- Outer half of a toy robot's hollow left thigh, which is posed by hand. It closes on an inner half.
- Datum: the hip axis, in the seam plane between the halves. Depths run outward from the seam.
- Hip: a fixed pivot, 9 mm in diameter, at depths 2.4 to 5.7 mm. The thigh turns 10 degrees each way on it.
- Crank and link: the pivot stands on a fixed crank, which fills the room up to depth 2.4 mm and reaches 12.1 mm from the hip axis, back and down. From it a link, just inward of the seam, runs to a 5.8 mm boss in the shin, 7.5 mm behind and 5 mm below the knee axis.
- Knee axis: 5 mm forward and 39.2 mm down. The shin's round cheek, 18 mm, lies at depths 12.3 to 20.3 mm, with a bore of about 9.2 mm. A 9 × 2 friction ring fills the first 2.4 mm.
- A trim pad has two 2.84 mm pegs: 4.1 forward and 9.7 down, and 6.8 forward and 20.4 down. Its back lies at depths 11.8 and 15.1 mm there.
- Two 0.9 mm leads pass from hip to knee.
- Two 2.6 × 8 tapping screws come through bosses of the inner half: 17 forward and 26.7 down, and 11 forward and 12.2 down. Each boss takes a post's tip in a 5.4 mm recess, 1.3 mm deep, whose floor lies 3 mm outward of the seam in the first and 2 mm inward of it in the second.
- Load: 310 N on the knee, centred at depth 17.5 mm. Drops from 850 mm.
- 200,000 a year.

This half is a visible shell that also carries a joint. It is moulded in ABS with 1.5 mm walls, and every feature points along the mould's opening, square to the seam.

- **Knee:** the shell ends in a tongue 12 mm deep, which leaves 0.3 mm to the cheek. A hollow peg, 8.8 mm at its end, reaches to 20.3 mm. Where it leaves the tongue it sees 310 N × 5.5 mm, and its section modulus is 62 mm³: 27 MPa, which ABS bears. Its core keeps the wall near 1.7 mm.
- **Hip:** a boss with a 9.2 mm bore turns on the pivot.
- **Pad:** its seat is a flat, sloped at 16.5 degrees. Two 3 mm holes in bosses take the pegs, which are heat-staked inside.
- **Closing:** two posts take tapping screws from the inner half. A tongue 0.9 mm high along the seam keeps the walls in line.
- **Leads:** they leave by an opening in the bottom of the knee's tongue.

The model, in build123d:

```python
"""Left thigh outer.

u runs backward (the robot's y), v up (its z) and w outward from the seam. The origin lies in the seam's plane, 122.7 below the hip axis.
thigh_form can draw the inner half too, which has the knee ribs, the stops and the link's opening.
"""

import math
from bisect import bisect
from functools import cache
from itertools import accumulate
from build123d import *

WALL = 1.5
LIP_H, LIP_T, LIP_PLAY = 0.9, 0.75, 0.06  # the stepped seams: a tongue on one half lies in a rebate of the other
LEAD_IN = 0.35  # chamfer on spigots and on the mouths of holes
DRAFT = 1  # degrees
PIN_DRAFT = 0.5
PLAY = 0.15  # a side, between mouldings that nest
SKIRT = 3  # solids start this far past the seam, and are trimmed to it
CLEAR = 45  # a w that lies above every shell
PILOT_D, POST_D = 2.1, 5.2
SCREW_HOLE_D, WELL_D, WELL_BOSS_D, WELL_FLOOR = 2.9, 5.2, 7.4, 1.6
SPIGOT = 1.4  # a post's tip nests this deep in the boss that faces it
PEG_D = 3
SOCKET_L = 2.8
HIP_RING_D = 12
PELVIS_HALF = 16.8
HIP = (0, 122.7)  # y, z
HIP_GAP = 1.9  # between pelvis and thigh
THIGH_X, KNEE = 29, (-5, 83.5)
THIGH = [(83, -29.5, 7.5, 17.8, 19.8), (90, -28.7, 8, 17.5, 19.8), (97, -26, 9, 16.5, 19.8), (105, -22, 11.5, 14.5, 19.6), (115, -17, 13.5, 11.5, 19), (123, -13, 13.1, 9.2, 17.5), (128.6, -10.2, 10.2, 7.4, 14.5), (132, -6, 6, 5.3, 9.5), (133.5, -2, 2, 2.3, 3.5)]
THIGH_FULL = 3
THIGH_HEM = [(-34, 93), (-23, 88), (-12, 85.8), (3, 88), (18, 92.5), (18, 140), (-34, 140)]
THIGH_FLANK = [(145, THIGH_X - PELVIS_HALF - HIP_GAP), (108.7, THIGH_X - PELVIS_HALF - HIP_GAP), (105.6, 17.5), (99, 23), (99, 30), (145, 30)]
TONGUE_HALF, TONGUE_FRONT, TONGUE_R = 12, 14.5, 5.7
KNEE_PIN_D, KNEE_CHEEK_D, KNEE_HALF = 8.8, 18, 20.3
KNEE_RIB = [(78, 5.3), (90.5, 5.3), (104.5, 22), (78, 22)]  # v and w of two ribs that tie the inner peg, which takes most of the link's load, into the thigh's wall
KNEE_RIB_PITCH, KNEE_RIB_T = 7.4, 1
THIGH_SCREWS = [((-17, 96), 3), ((-11, 110.5), -2)]
PAD_TOP, PAD_LEAN, PAD_SLOPE, PAD_SEAT = (0, 129.5), 14, 16.5, 6.8
PAD_PEGS = [(0, -17), (0, -28)]
LEG_SWING = 10
LINK_WAY, LEAD_WAY = (KNEE[0] + 2, 18, 74, 104), (KNEE[0] - 5, KNEE[0] - 1, 74, 81)  # openings for the link and the motor's leads
CRANK = (7.5, -5)  # from hip and knee to the link's pins
LINK_W = -2.5
LINK_T = 4
LINK_EYE_D = 6.2
CRANK_PIN_L = 10
STOP, STOP_H = (7.9, 11.2, 6.5), 4.1  # the blocks that end the swing: from and to along the crank, width, and height over the thigh's flank
HIP_BUSH_L = 2.7
JOURNAL_D = HIP_RING_D - 0.2
CRANK_DISC_D = 14.8
HIP_PIN_D = 9


def tan(degrees):
    return math.tan(math.radians(degrees))


def polar(centre, radius, degrees):
    return centre[0] + radius * math.cos(math.radians(degrees)), centre[1] + radius * math.sin(math.radians(degrees))


def flipped(outline):
    return [(-u, *rest) for u, *rest in reversed(outline)]


def both(half):
    """A whole outline from its half at u >= 0."""
    return [*half, *(p for p in flipped(half) if p[0])]


def shifted(outline, du, dv=0):
    return [(u + du, v + dv, *rest) for u, v, *rest in outline]


def rect(u0, u1, v0, v1, r=0):
    return [(u0, v0, r), (u1, v0, r), (u1, v1, r), (u0, v1, r)]


def corners(outline):
    """Each corner (u, v[, radius]) with the directions in which the outline reaches and leaves it."""
    points = [Vector(p[0], p[1]) for p in outline]
    for k, p in enumerate(points):
        yield p, (p - points[k - 1]).normalized(), (points[(k + 1) % len(points)] - p).normalized(), outline[k][2] if len(outline[k]) > 2 else 0


def inset(outline, d):
    """The outline with every side moved in by d."""
    hand = math.copysign(1, sum(a[0] * b[1] - a[1] * b[0] for a, b in zip(outline, outline[1:] + outline[:1])))
    moved = []
    for p, a, b, r in corners(outline):
        q = p + Vector(-a.Y - b.Y, a.X + b.X) * (hand * d / (1 + a.dot(b)))
        moved.append((q.X, q.Y, r and max(r - d * math.copysign(1, hand * a.cross(b).Z), 0.2)))
    return moved


def contour(outline, w=0):
    bends, up = [], Vector(0, 0, w)
    for p, a, b, r in corners(outline):
        half = math.radians(a.get_angle(b)) / 2
        bends.append([p - a * r * math.tan(half), p + (b - a).normalized() * r * (1 / math.cos(half) - 1), p + b * r * math.tan(half)] if r else [p])
    edges = []
    for bend, following in zip(bends, bends[1:] + bends[:1]):
        if len(bend) > 1:
            edges.append(Edge.make_three_point_arc(*(p + up for p in bend)))
        edges.append(Edge.make_line(bend[-1] + up, following[0] + up))
    return Wire(edges)


def tiers(*levels):
    """A faceted solid through (w, outline) levels."""
    return Solid.make_loft([contour(outline, w) for w, outline in levels], ruled=True)


def prism(outline, top=CLEAR, bevel=0, at=0, base=-SKIRT, draft=DRAFT):
    """A drafted extrusion that has its true outline at w = at."""
    levels = [(w, inset(outline, (w - at) * tan(draft))) for w in (base, top - bevel)]
    return tiers(*levels, (top, inset(levels[1][1], bevel))) if bevel else tiers(*levels)


def pit(outline, floor, top=CLEAR, draft=DRAFT):
    """A recess or a rib that widens upward from its outline at the floor."""
    return prism(outline, top, at=floor, base=floor, draft=-draft)


def rod(at, d, start, end, draft=PIN_DRAFT):
    """A round pin of diameter d at w = start, which narrows by draft toward w = end."""
    plane, length = Plane((*at, start), x_dir=(0.6, 0.8, 0), z_dir=(0, 0, end - start)), abs(end - start)
    return Solid.make_cone(d / 2, d / 2 - length * tan(draft), length, plane) if draft else Solid.make_cylinder(d / 2, length, plane)


def spun(profile, at=(0, 0)):
    """A profile of (radius, w) revolved about an upright axis."""
    return Pos(*at) * Solid.revolve(Face(Plane.XZ * contour(profile)), 360, Axis.Z)


def across(profile, reach=60):
    """A profile of (v, w) run along u."""
    return Solid.extrude(Face(Plane.YZ.offset(-reach) * contour(profile)), (2 * reach, 0, 0))


def even(rows, count):
    """Rows at even steps, on curves that pass through the given ones and never overshoot them."""
    steps = [math.hypot(b[0] - a[0], max(abs(q - p) for p, q in zip(a[1:4], b[1:4]))) for a, b in zip(rows, rows[1:])]
    rates = [[(q - p) / h for p, q in zip(a, b)] for a, b, h in zip(rows, rows[1:], steps)]
    slopes = [rates[0], *([2 * p * q / (p + q) if p * q > 0 else 0 for p, q in zip(a, b)] for a, b in zip(rates, rates[1:])), rates[-1]]
    out = []
    for i in range(count):
        s, k = i * sum(steps) / (count - 1), 0
        while k < len(steps) - 1 and s > steps[k]:
            s, k = s - steps[k], k + 1
        t, h = s / steps[k], steps[k]
        out.append([(1 + 2 * t) * (1 - t) ** 2 * a + t * (1 - t) ** 2 * h * p + t * t * (3 - 2 * t) * b + t * t * (t - 1) * h * q for a, b, p, q in zip(rows[k], rows[k + 1], slopes[k], slopes[k + 1])])
    return out


def arch(v, u0, u1, base, top, shape, lean, rake):
    """A half section at v. shape is its fullness (2 an ellipse, 4 nearly square) or the corners of its facets; its sides lean in, and rake tilts it."""
    middle, half, high = (u0 + u1) / 2, (u1 - u0) / 2, top - base
    spot = lambda s, t: Vector(middle + half * s, v + rake * high * t, base + high * t)
    if isinstance(shape, list):
        return Wire.make_polygon([spot(s, t) for s, t in both(shape)])
    lean = min(lean * high / half, 0.5)
    turns = [k * math.pi / 200 for k in range(201)]
    rise = [abs(math.sin(a)) ** (2 / shape) if 0 < k < 200 else 0 for k, a in enumerate(turns)]
    fine = [spot((1 - lean * t) * math.copysign(abs(math.cos(a)) ** (2 / shape), math.cos(a)), t) for a, t in zip(turns, rise)]
    run = [0, *accumulate((b - a).length for a, b in zip(fine, fine[1:]))]
    steps = [(bisect(run, s := run[-1] * k / 12) - 1, s) for k in range(1, 12)]
    points = [fine[0], *(fine[i] + (fine[i + 1] - fine[i]) * ((s - run[i]) / (run[i + 1] - run[i])) for i, s in steps), fine[-1]]
    ways = [Vector(-lean * half, way * rake * high, way * high).normalized() * (run[-1] / 12) for way in (1, -1)]
    return Wire([Edge.make_spline(points, ways, parameters=list(range(13)), scale=False), Edge.make_line(fine[-1], fine[0])])


def hull(rows, shape, wall=0, ends=(1, 1), seam=lambda v: 0, past=0.5, count=16):
    """A smooth half body through rows (v, u0, u1, w), or what lies a wall inside it. ends: how many walls each end is drawn in."""
    dense, moved = even(rows, count), []
    for k, (v, u0, u1, w) in enumerate(dense):
        a, b = dense[max(k - 1, 0)], dense[min(k + 1, count - 1)]
        slopes = [way * (b[i] - a[i]) / (b[0] - a[0]) for i, way in ((1, 1), (2, -1), (3, -1))]
        drop = sum(s / math.hypot(1, s) for s in slopes) / 3
        d0, d1, dw = (wall * (math.hypot(1, s) - s * drop) for s in slopes)
        moved.append((v - wall * drop, u0 + d0, u1 - d1, w - dw, min(math.hypot(1, max(map(abs, slopes[:2]))), 4)))
    for end, way in zip(ends, (1, -1)):
        moved = moved[::way]
        limit = rows[min(way, 0)][0] + way * wall * end
        while way * (limit - moved[1][0]) > 0:
            moved.pop(0)
        if way * (limit - moved[0][0]) > 1e-6:
            t = (limit - moved[0][0]) / (moved[1][0] - moved[0][0])
            moved[0] = tuple(p + t * (q - p) for p, q in zip(*moved[:2]))
        moved = moved[::way]
    moved = even(moved, count)
    past += 0.2 * abs(wall)
    return Solid.make_loft([arch(v, u0, u1, seam(v) - past, w, shape, tan(1.5 * DRAFT) * steep, tan(DRAFT) * (1 - 2 * k / (count - 1))) for k, (v, u0, u1, w, steep) in enumerate(moved)])


def beyond():
    """All that lies past a flat seam."""
    return Solid.make_box(400, 400, CLEAR, Plane((-200, -100, -CLEAR)))


def join(*solids):
    add(solids, clean=False)


def cut(*solids):
    add(solids, mode=Mode.SUBTRACT, clean=False)


def keep(solid):
    add(solid, mode=Mode.INTERSECT, clean=False)


def bore(at, d, mouth, floor, draft=PIN_DRAFT):
    """A cored hole of diameter d at its mouth, with a lead-in."""
    r = d / 2
    return spun([(0, mouth - 1), (r + LEAD_IN, mouth - 1), (r + LEAD_IN, mouth), (r, mouth + LEAD_IN), (r - (floor - mouth) * tan(draft), floor), (0, floor)], at)


def post(at, meet=-SPIGOT, hole=PILOT_D, d=POST_D):
    """A boss that hangs from the wall down to w = meet, cored for a screw, peg or pin."""
    r, nose = d / 2, LEAD_IN if hole == PILOT_D else 0.1
    return spun([(0, meet), (r - nose, meet), (r, meet + nose), (r + (CLEAR - meet) * tan(PIN_DRAFT), CLEAR), (0, CLEAR)], at).cut(bore(at, hole + 0.02, meet, CLEAR + 1))


def nest(at, meet=-SPIGOT):
    return bore(at, POST_D + PLAY + 0.1, 0.1 - meet - SPIGOT, -meet, 2 * DRAFT)


def well_boss(at, meet=-SPIGOT):
    """The boss that receives a post's tip, and on whose floor the screw's head bears."""
    face = -meet
    return rod(at, WELL_BOSS_D, face - SPIGOT + 0.1, CLEAR, -PIN_DRAFT).cut(nest(at, meet), rod(at, SCREW_HOLE_D, face - 1, face + WELL_FLOOR + 0.3, 0))


def well(at, meet=-SPIGOT):
    return rod(at, WELL_D, WELL_FLOOR - meet, CLEAR, -PIN_DRAFT)


def stock(at, reach):
    """Material past the seam, for a boss that stands proud of it."""
    return rod(at, WELL_BOSS_D + 1, -0.2, -abs(reach) - SPIGOT - 1, 0)


def socket_inside(at, face, place=Location()):
    """For the inside of a shell: a boss under the face, and the hole through it for a peg."""
    cut(place * rod(at, PEG_D + 2.4, face - SOCKET_L, CLEAR, -PIN_DRAFT))
    join(place * rod(at, PEG_D, face - SOCKET_L - 1, face + 1.5, 0))


def screwed_outside(screws, posts):
    """For the outside of a half: stock for proud bosses, and the wells if it takes the screws' heads."""
    join(*(stock(at, meet) for at, meet in screws if (meet < 0) == posts))
    if not posts:
        cut(*(well(*screw) for screw in screws))


def screwed_inside(screws, posts):
    if not posts:
        join(*(nest(*screw) for screw in screws if screw[1] == -SPIGOT))
    cut(*((post if posts else well_boss)(*screw) for screw in screws))


def flank(rows, side, low, high):
    """The run up a hull's +u side (1), or down its other side (-1)."""
    return [(row[2 if side > 0 else 1], row[0]) for row in even(rows, 30) if low <= row[0] <= high][::side]


def trimmed(run, start, end):
    """A run along straight edges, less a length at each end."""
    move = lambda a, b, by: tuple(p + (q - p) * by / math.dist(a[:2], b[:2]) for p, q in zip(a[:2], b[:2]))
    return [move(run[0], run[1], start), *run[1:-1], move(run[-1], run[-2], end)]


def strip(run, section, seam):
    """A section of (depth into the wall, w) drawn along a run."""
    points = [Vector(*p[:2]) for p in run]
    ways = [(b - a).normalized() for a, b in zip(points, points[1:])]
    inward = [Vector(-a.Y - b.Y, a.X + b.X) / (1 + a.dot(b)) for a, b in zip(ways[:1] + ways, ways + ways[-1:])]
    return Solid.make_loft([Wire.make_polygon([p + n * depth + Vector(0, 0, seam(p.Y) + w) for depth, w, *_ in section]) for p, n in zip(points, inward)], ruled=True)


def lip_outside(runs, tongue, wall=WALL, seam=lambda v: 0):
    """For the outside of a half: stock past the seam, if it has the tongue."""
    if tongue:
        join(*(strip(trimmed(run, -0.2, -0.2), rect(wall - LIP_T - 0.2, wall + 0.3, -LIP_H - 0.5, -0.15), seam) for run in runs))


def lip_inside(runs, tongue, wall=WALL, seam=lambda v: 0):
    """The tongue, which tapers to lead in, or the rebate for it."""
    step = wall - LIP_T
    if tongue:
        cut(*(strip(run, [(step + LIP_PLAY, 0.15), (step + LIP_PLAY + 0.15, -LIP_H), (wall - 0.07, -LIP_H), (wall - 0.03, 0.15)], seam) for run in runs))
    else:
        join(*(strip(trimmed(run, -0.4, -0.4), [(step - 0.02, -0.4), (step + 0.08, LIP_H + 0.1), (wall + 0.9, LIP_H + 0.1), (wall + 1, -0.4)], seam) for run in runs))


def shell(form):
    """A moulding: its outer form, less the room inside it and all that lies past its seam."""
    outside, inside = form
    with BuildPart() as piece:
        join(outside)
        cut(inside)
    return piece.part


def leg_rows(rows, outer):
    return [(v, u0, u1, depths[not outer]) for v, u0, u1, *depths in rows]


def crank_turn():
    return math.degrees(math.atan2(CRANK[1], CRANK[0]))


def pad_place():
    return Pos(*PAD_TOP) * Rot(Z=-PAD_LEAN)


def pad_seat(v):
    return PAD_SEAT - v * tan(PAD_SLOPE)


def above_pad_seat(up=0):
    return across([(10, pad_seat(10) + up), (-45, pad_seat(-45) + up), (-45, CLEAR), (10, CLEAR)])


def tongue(wall=0):
    outline = [(TONGUE_R, 9), (-TONGUE_FRONT, 9), (-TONGUE_FRONT, -TONGUE_R, 5), (TONGUE_R, -TONGUE_R, TONGUE_R - 0.2)]
    return prism(inset(shifted(outline, *KNEE), wall), TONGUE_HALF - wall)


def knee_rib(side):
    u, (low, edge), (high, _) = KNEE[0] + side * KNEE_RIB_PITCH / 2, min(KNEE_RIB), max(KNEE_RIB)
    return pit(rect(u - KNEE_RIB_T / 2, u + KNEE_RIB_T / 2, low - 1, high + 1), edge - 0.1, draft=PIN_DRAFT) & across(KNEE_RIB)


def thigh_lips():
    rows = leg_rows(THIGH, True)
    return [flank(rows, 1, LINK_WAY[3] + 1, 132.5), flank(rows, -1, 94, 132.5)]


@cache
def thigh_form(outer):
    rows = leg_rows(THIGH, outer)
    with BuildPart() as outside:
        join(hull(rows, THIGH_FULL, count=20))
        keep(prism(THIGH_HEM))
        cut(pad_place() * above_pad_seat() if outer else across(THIGH_FLANK), rod(KNEE, KNEE_CHEEK_D + 0.8, TONGUE_HALF, CLEAR, -DRAFT))
        join(tongue(), spun([(0, 5), (KNEE_PIN_D / 2 + 0.22, 5), (KNEE_PIN_D / 2, KNEE_HALF - 0.8), (KNEE_PIN_D / 2 - 0.7, KNEE_HALF), (0, KNEE_HALF)], KNEE))
        screwed_outside(THIGH_SCREWS, outer)
        lip_outside(thigh_lips(), outer)
    with BuildPart() as inside:
        join(hull(rows, THIGH_FULL, WALL, count=20))
        keep(prism(inset(THIGH_HEM, WALL)))
        cut(pad_place() * above_pad_seat(-WALL - 0.1) if outer else across(inset(THIGH_FLANK, -WALL)), rod(KNEE, KNEE_CHEEK_D + 0.8 + 2 * WALL, TONGUE_HALF - WALL, CLEAR, -DRAFT))
        join(beyond(), tongue(WALL), rod(KNEE, KNEE_PIN_D - 3, 5, KNEE_HALF - WALL, DRAFT))
        join(prism(rect(*LEAD_WAY), 2))
        screwed_inside(THIGH_SCREWS, outer)
        if outer:
            cut(post(HIP, crank_cheeks()[1][1] - THIGH_X + 0.25, HIP_PIN_D + 0.2, HIP_PIN_D + 3.2))
            for at in PAD_PEGS:
                socket_inside(at, pad_seat(at[1]), pad_place())
        else:
            face = THIGH_FLANK[0][1]
            join(prism(rect(*LINK_WAY), LINK_T / 2 - LINK_W + 0.5))
            cut(knee_rib(1), knee_rib(-1))
            cut(rod(HIP, CRANK_DISC_D, face - HIP_BUSH_L, face - 1, -DRAFT))
            join(bore(HIP, JOURNAL_D + 0.2, face - HIP_BUSH_L, face + 0.5, 0))
            join(rod(polar(HIP, math.hypot(*CRANK), crank_turn() + LEG_SWING), LINK_EYE_D + 0.7, -1, face - HIP_BUSH_L + 0.3))
            for way in (1, -1):
                block = rect(*STOP[:2], way * LINK_EYE_D / 2, way * (LINK_EYE_D / 2 + STOP[2]))
                cut(Pos(*HIP) * Rot(Z=crank_turn() + way * LEG_SWING) * pit(block, face - WALL - STOP_H, draft=0.6))
        lip_inside(thigh_lips(), outer)
    return outside.part, inside.part


@cache
def make_left_thigh_outer():
    return shell(thigh_form(True))


def crank_cheeks():
    """The faces of the crank's inner and outer cheek, from the robot's middle."""
    start, link = PELVIS_HALF + HIP_GAP + HIP_BUSH_L + 0.02, THIGH_X + LINK_W
    return (start, link - LINK_T / 2 - 0.2), (link + LINK_T / 2 + 0.2, start + CRANK_PIN_L)


result = make_left_thigh_outer()
```
